Design the fixed pedestal of a 40 kg SCARA arm. Heights count from the mounting face, positions from the vertical shoulder axis; +x is forward.
- Floor plate: M12 threads at (±100, ±100), 8 mm dowels at (0, ±107). Bolts go in from above.
- Shoulder ring on top: face at 320, Ø182; its Ø149.9 spigot enters by 10. Eight M6 screws on Ø165, the first at 22.5°; a 5 mm dowel at (-82.5, 0).
- An 80 mm square motor hangs inside from 301 down to 176.
- Rear panel: 116 wide, from 22 to 231 high, inner face at x = -170. Eight M4 screws at ±52.5 across, heights 30.5, 94.5, 158.5 and 222.5.
- A bottom plate, Ø170 and 1.9 thick, closes the underside: six M4 screws on Ø155, the first at 30°. Plate and screw heads stay above the mounting face.
- Earth: an M4 screw at (-100, -56), put into the floor from inside.
- Loads: 310 N m of tilt in work, 760 in a crash; 15 kN at 67.5 mm radius when the arm hits its stop.
- Dry indoor use; 500 a year.

The pedestal must be stiff, hollow and open at top, rear and floor. One A356 sand casting round one core does this; at 500 a year a die-casting tool is hard to repay. It is parted along its length and cast on its side, so foot, rear wall and shoulder lean by 1.2°.

Side walls are 8 mm. At the neck the metal thickens to 16 mm round the Ø150 bore, to hold M6 threads 16 deep. The rear wall keeps 9 mm behind the panel for M4, and the floor is 11 within the foot. The bottom plate's recess takes 4.5 of that and leaves its M4 screws 6.5 of thread. Behind the foot the floor thins to 7 mm in the middle and 5.5 at the sides.

The foot is 246 by 240 and 22.5 thick. A 760 N m crash puts 760 / 0.2 / 2 = 1.9 kN on each of two bolts. If the bolts slip, the stop's 1,010 N m load each dowel with 4.7 kN. Draft tilts the foot's top, so Ø26 spot faces at 18.5 give the washers a flat seat. The body narrows to the rear, which lets the spot-facing tool pass about 4 mm beside it.

The part in CadQuery (millimetres):

```python
"""Base."""

import math
import cadquery as cq

STOCK = 2  # machining stock on the castings
DRAFT = math.tan(math.radians(1.2))  # the base's foot, rear wall and shoulder lean by this from its parting
EDGE = 0.5  # lead-in on bores and spigots
PITCH = {3: 0.5, 4: 0.7, 5: 0.8, 6: 1, 8: 1.25}
TAP_DRILL = {3: 2.5, 4: 3.3, 5: 4.2, 6: 5}
FOOT_L = 246
FOOT_H = 22.5
FOOT_R = 20
FOOT_W = 240
BASE_R = 94
BASE_REAR = -175
BASE_REAR_R = 10
BASE_LOW = 4
BASE_BEVEL = 2
BASE_WALL = 7
BASE_SIDE_R, BASE_SIDE_TURN = 1900, 5.3  # the sides leave the front round at this angle and close in on a long arc
CREASE, FACET = (261.5, 0.242), (270.5, 0.202)  # edges of the shoulder's facet: height on the axis, slope
FACET_IN = 2.5
ROOF = [(BASE_REAR, 237), (-170, 243.5), (-15, 270), (96, 292.5)]
NECK_D, NECK_Z = 182, 320


def ring(count, d, start=0, x=0):
    return polar(d, [start + 360 * k / count for k in range(count)], x)


def polar(d, angles, x=0):
    return [(x + d / 2 * math.cos(math.radians(a)), d / 2 * math.sin(math.radians(a))) for a in angles]


def both(points):
    """The points and their twins across y = 0."""
    return [(x, side * y) for x, y in points for side in (1, -1)]


BASE_FLOOR = 11
BASE_BACK = -161
FLOOR_HOLE_D = 140
FLOOR_EARTH = (-100, -56)
NECK_BORE = 150
NECK_SPIGOT = 10
NECK_PCD = 165
NECK_BOLTS = ring(8, NECK_PCD, 22.5)
NECK_DOWEL = (-NECK_PCD / 2, 0)
FOOT_BOLTS, FOOT_DOWELS = both([(-100, 100), (100, 100)]), both([(0, 107)])  # four M12 on a 200 square, two 8 mm dowels
SPOT_D, SPOT_Z = 26, 18.5  # spot faces for their washers, ISO 7089
BOTTOM_D = 170
BOTTOM_SUNK = 4.5
BOTTOM_SCREWS = ring(6, 155, 30)
PANEL_X = -170
PANEL_W = 116
PANEL_LOW = 22
PANEL_HIGH = 231
PANEL_R = 6
WINDOW_W = 92
WINDOW_LOW = 34
WINDOW_HIGH = 219
PANEL_SCREWS = [(u, 30.5 + 64 * k) for u in (-52.5, 52.5) for k in range(4)]


def turned(points):
    """A solid turned about z, from (radius, height) corners."""
    return cq.Workplane("XZ").polyline(points).close().revolve(360, (0, 0, 0), (0, 1, 0))


def through_holes(z, points, d, depth):
    """Cutters for like holes that rise from z."""
    return cq.Workplane("XY", origin=(0, 0, z)).pushPoints(points).circle(d / 2).extrude(depth)


def neck_holes(points, d, depth, drill, drill_depth):
    """Cutters for blind holes in the neck's top, with the drill's point below them."""
    tool = turned([(0, 0), (d / 2, 0), (d / 2, -depth), (drill / 2, -depth), (drill / 2, -drill_depth),
                   (0, -drill_depth - 0.3 * drill)]).val()
    return cq.Workplane("XY", origin=(0, 0, NECK_Z)).pushPoints(points).eachpoint(lambda place: tool.moved(place), True)


def base_plan(inset=0.0, rear=BASE_REAR):
    """The base seen from above, drawn in by inset."""
    turn = math.radians(BASE_SIDE_TURN)
    out = cq.Vector(-math.sin(turn), math.cos(turn), 0)
    start, centre, radius = out * (BASE_R - inset), out * (BASE_R - BASE_SIDE_R), BASE_SIDE_R - inset
    side = [(x, centre.y + math.sqrt(radius ** 2 - (x - centre.x) ** 2)) for x in (start.x, rear / 2, rear)]
    wire = (
        cq.Workplane("XY")
        .moveTo(start.x, -start.y)
        .threePointArc((BASE_R - inset, 0), side[0])
        .threePointArc(side[1], side[2])
        .lineTo(rear, -side[2][1])
        .threePointArc((side[1][0], -side[1][1]), (start.x, -start.y))
        .close()
        .val()
    )
    face = cq.Face.makeFromWires(wire)
    return face.fillet2D(max(BASE_REAR_R - inset, 4), [v for v in face.Vertices() if v.X < rear + 0.01])


def sloped(face, height, slope):
    """The outline of a plan, lifted onto a plane that rises along x."""
    post = cq.Solid.extrudeLinear(face, cq.Vector(0, 0, 2 * NECK_Z))
    plane = cq.Face.makePlane(4 * NECK_Z, 4 * NECK_Z, cq.Vector(0, 0, height), cq.Vector(-slope, 0, 1))
    low = min(post.split(plane).Solids(), key=lambda s: s.Center().z)
    return max(low.Faces(), key=lambda f: f.Center().z).outerWire()


def under_roof(drop=0.0):
    """All that lies under the base's shoulder, which falls to both sides by the draft."""
    line = [(x, z - drop) for x, z in ROOF]
    rear = line[0][0] - 0.2
    side = (
        cq.Workplane("XZ")
        .moveTo(*line[3])
        .threePointArc(line[2], line[1])
        .tangentArcPoint((rear, line[0][1]), relative=False)
        .lineTo(rear, -10)
        .lineTo(line[3][0], -10)
        .close()
    )
    face = cq.Face.makeFromWires(side.val())
    left, right = [cq.Solid.extrudeLinear(face, cq.Vector(0, y, -FOOT_W / 2 * DRAFT)) for y in (FOOT_W / 2, -FOOT_W / 2)]
    return cq.Workplane(obj=left).union(right)


def drafted_box(x0, x1, z0, z1, half=FOOT_W / 2 + 1):
    """A box of these sizes at y = 0 that narrows to both sides by the draft."""
    return cq.Solid.makeLoft(
        [cq.Wire.makePolygon([(x0 + g, y, z0 + g), (x1 - g, y, z0 + g), (x1 - g, y, z1 - g), (x0 + g, y, z1 - g)], close=True)
         for y, g in ((-half, half * DRAFT), (0, 0), (half, half * DRAFT))], True)


def foot_blend():
    """Carries the cove round the foot's rear corner and down its rear face, on the side of +y."""
    centre = max(base_plan().Edges(), key=lambda e: e.Center().y).arcCenter()
    x = -FOOT_L / 2
    root = cq.Vector(x, centre.y + math.sqrt(BASE_SIDE_R ** 2 - (x - centre.x) ** 2), 0)
    normal = (root - cq.Vector(centre.x, centre.y, 0)).normalized()
    along = cq.Vector(normal.y, -normal.x, 0)
    sections = []
    for out, x, z0, z1, r in ((-0.3, -3.5, 8, FOOT_H + 4.6, 8), (1.6, -0.6, 8.4, FOOT_H + 0.2, 5), (5, 3.5, 9, FOOT_H - 3.2, 2)):
        face = cq.Face.makeFromWires(cq.Wire.makePolygon(
            [(x, -z0, 0), (14, -z0 - out / 10, 0), (14, -z1, 0), (x, -z1, 0)], close=True))
        corner = min(face.Vertices(), key=lambda v: v.X + v.Y)
        wall = cq.Plane(root + normal * out, along, normal)
        sections.append(face.fillet2D(r, [corner]).outerWire().moved(wall.location))
    return cq.Solid.makeLoft(sections, True)


def base_body():
    """Foot, body, faceted shoulder and neck, parted at y = 0."""
    clear, lean = BASE_REAR - 3, FOOT_W / 2 * DRAFT
    above_bench = drafted_box(BASE_REAR, FOOT_L, BASE_LOW, 2 * NECK_Z)
    facet = cq.Solid.makeLoft([
        base_plan(-5, clear).outerWire(),
        sloped(base_plan(-FACET_IN / 2, clear), *[1.5 * a - 0.5 * b for a, b in zip(CREASE, FACET)]),
        sloped(base_plan(FACET_IN, clear), *FACET),
        sloped(base_plan(FACET_IN + 2, clear), FACET[0] + 2.2, FACET[1] - 0.016),
        sloped(base_plan(FACET_IN + 12, clear), FACET[0] + 6, FACET[1] - 0.024)], True)

    corner = FOOT_L / 2 - lean
    above_foot = (
        cq.Workplane("YZ")
        .polyline([(-1, FOOT_H + DRAFT), (FOOT_W, FOOT_H - FOOT_W * DRAFT), (FOOT_W, 2 * FOOT_H), (-1, 2 * FOOT_H)])
        .close()
        .extrude(FOOT_L, both=True)
    )
    foot = (
        cq.Workplane("XY")
        .polyline([(FOOT_L / 2, 0), (corner, FOOT_W / 2), (-corner, FOOT_W / 2), (-FOOT_L / 2, 0)])
        .close()
        .extrude(FOOT_H + 1)
        .edges("|Z").edges(">Y").fillet(FOOT_R)
        .cut(above_foot)
        .faces(">Z").edges().filter(lambda e: e.Center().y > 1).fillet(2.5)
        .mirror("XZ", union=True)
    )

    cove = cq.Solid.makeLoft(
        [base_plan(-out).outerWire().translate(cq.Vector(0, 0, z))
         for out, z in ((6, FOOT_H - 4), (1.6, FOOT_H + 0.2), (-0.3, FOOT_H + 4.6))], True)
    ahead = cq.Workplane("XY").box(FOOT_L, FOOT_W, FOOT_L, centered=(False, True, True)).translate((-FOOT_L / 2 + 5, 0, 0))
    blend = foot_blend()
    coves = cq.Workplane(obj=cove).intersect(ahead).add(blend).add(blend.mirror("XZ"))

    neck = cq.Workplane("XY", origin=(0, 0, NECK_Z)).circle(NECK_D / 2).extrude(-NECK_Z / 3)
    return (
        cq.Workplane(obj=cq.Solid.extrudeLinear(base_plan(0, BASE_REAR - 0.1), cq.Vector(0, 0, NECK_Z)))
        .intersect(above_bench)
        .edges().filter(lambda e: e.BoundingBox().zmax < BASE_LOW + 5 and abs(e.Center().y) > 1).chamfer(BASE_BEVEL)
        .intersect(facet)
        .intersect(under_roof())
        .union(foot)
        .union(coves)
        .union(neck)
    )


REAR = cq.Plane((PANEL_X, 0, 0), (0, -1, 0), (-1, 0, 0))


def cored_opening(offset, depth, width, low, high, r):
    """An opening in the rear wall, with draft on its short sides."""
    side, lean = width / 2, width / 2 * DRAFT
    return (
        cq.Workplane(REAR)
        .workplane(offset=offset)
        .polyline([(0, low - lean), (side, low), (side, high), (0, high + lean), (-side, high), (-side, low)])
        .close()
        .extrude(depth)
        .edges("|X").filter(lambda e: abs(e.Center().y) > 1).fillet(r)
    )


def base_core(prints=30):
    """The hollow of the base, with its ways out through floor, neck and rear window, and the recess for the panel."""
    neck = NECK_BORE / 2 - STOCK
    plan = base_plan(BASE_WALL + 1, BASE_BACK).translate(cq.Vector(0, 0, BASE_FLOOR))
    window = cored_opening(PANEL_X - BASE_BACK - 2, prints, WINDOW_W, WINDOW_LOW, WINDOW_HIGH, 10)
    recess = cored_opening(0, prints + 10, PANEL_W + 2, PANEL_LOW - 1, PANEL_HIGH + 1, PANEL_R + 1)
    return (
        cq.Workplane(obj=cq.Solid.extrudeLinear(plan, cq.Vector(0, 0, NECK_Z)))
        .faces("<Z").edges().fillet(3)
        .intersect(under_roof(BASE_WALL + 1))
        .union(turned([(0, -prints), (FLOOR_HOLE_D / 2, -prints), (FLOOR_HOLE_D / 2, 40), (NECK_D / 2 - 8, 220),
                       (NECK_D / 2 - 8, NECK_Z - 42),
                       (neck, NECK_Z - 26), (neck, NECK_Z + prints), (0, NECK_Z + prints)]))
        .union(window)
        .union(recess)
    )


def make_base():
    bore, low = NECK_BORE / 2, NECK_Z - NECK_SPIGOT - 2
    panel_screws = cq.Workplane(REAR).pushPoints(PANEL_SCREWS).circle(4 / 2).extrude(PANEL_X - BASE_BACK)
    return (
        base_body()
        .cut(base_core())
        .cut(cq.Workplane("XY").circle(BOTTOM_D / 2 + 0.5).extrude(BOTTOM_SUNK))
        .cut(turned([(0, low), (bore, low), (bore, NECK_Z - EDGE), (bore + EDGE, NECK_Z), (0, NECK_Z)]))
        # mounting holes, their spot faces and dowel holes
        .cut(through_holes(0, FOOT_BOLTS, 14, FOOT_H))
        .cut(through_holes(SPOT_Z, FOOT_BOLTS, SPOT_D, FOOT_H - SPOT_Z))
        .cut(through_holes(0, FOOT_DOWELS, 8, FOOT_H))
        # bottom plate and earth screw
        .cut(through_holes(BOTTOM_SUNK, BOTTOM_SCREWS, 4, BASE_FLOOR - BOTTOM_SUNK))
        .cut(through_holes(0, [FLOOR_EARTH], 4, BASE_FLOOR))
        # rear panel
        .cut(panel_screws)
        # neck ring and its dowel
        .cut(neck_holes(NECK_BOLTS, 6, 16, TAP_DRILL[6], 16 + 2.5 * PITCH[6]))
        .cut(neck_holes([NECK_DOWEL], 5, 8, 5 - 0.2, 8 + 1))
    )


result = make_base()
```
